Two soft plastic rollers pinch tape against a driven roller. They sit left and right of a rocking lever and need a common axle, fixed in that lever.

Datum: the middle of the lever's tongue, which is 8 mm wide with a reamed hole of 6.48 mm, chamfered 0.4 mm at one end only. Each roller has a 6.2 mm bore and reaches from 4.2 to 25 mm out. From 22.4 mm outward its bore widens to 8 mm, to hide a retainer: a washer 7 mm across and 0.5 mm thick, with an M3 button screw. Nothing may stand out past 25 mm.

Together the rollers press with 60 N. They turn only while tape is fed, at 200 mm/s, and must run free but not rattle. Glue may reach the axle, and the rollers get replaced when worn. We build 100 a year.

Each roller puts 30 N on its side, centred about 10 mm from the tongue. On 6 mm diameter that is 30 x 10 / 21 = 14 MPa, so strength does not choose the material. Stainless 303 turns well and can be wiped with solvent without rusting.

The middle 8 mm is 6.5 mm in diameter, 0.02 mm over the tongue's hole, and is pressed in. Both ends are 6 mm, so the leading one passes through the hole without scraping, and the rollers run with 0.2 mm of play. The middle has sharp edges, so the axle is pressed in from the hole's chamfered end.

The length is 45 mm. Each end then stands 0.1 mm past the step in the roller's bore. The washer clamps on the axle and not on the roller, which stays free. Washer and screw head end about 0.3 mm inside the roller's face.

Both ends have an M3 thread, 7 mm deep, so either roller comes off while the axle stays in the lever.

CAD program (OpenSCAD, mm):

```openscad
// Nip axle.

$fn = 96;

PITCH = 0.5;  // M3
LEAD_IN = 0.4;
TONGUE_W = 8;
NIP_AXLE_D = 6.5;
NIP_AXLE_L = 45;
END_D = 6;
THREAD = 3;
THREAD_DEPTH = 7;
eps = 0.01;


// A shaft along z, centred, with both ends chamfered.
module chamfered_shaft(d, l, edge = LEAD_IN) {
    r = d / 2;
    rotate_extrude()
        polygon([
            [0, -l / 2],
            [r - edge, -l / 2],
            [r, -l / 2 + edge],
            [r, l / 2 - edge],
            [r - edge, l / 2],
            [0, l / 2]
        ]);
}


// A hole down from z = 0.
module drilled(d, depth) {
    translate([0, 0, -depth])
        cylinder(d = d, h = depth + eps);
}


// A thread at its major diameter; a blind one is drilled three pitches deeper.
module tapped(m, pitch, depth) {
    drilled(m, depth);
    drilled(m - pitch, depth + 3 * pitch);
}


difference() {
    union() {
        chamfered_shaft(END_D, NIP_AXLE_L);
        cylinder(d = NIP_AXLE_D, h = TONGUE_W, center = true);
    }
    for (end = [0, 1])
        mirror([0, 0, end])
            translate([0, 0, NIP_AXLE_L / 2])
                tapped(THREAD, PITCH, THREAD_DEPTH);
}
```
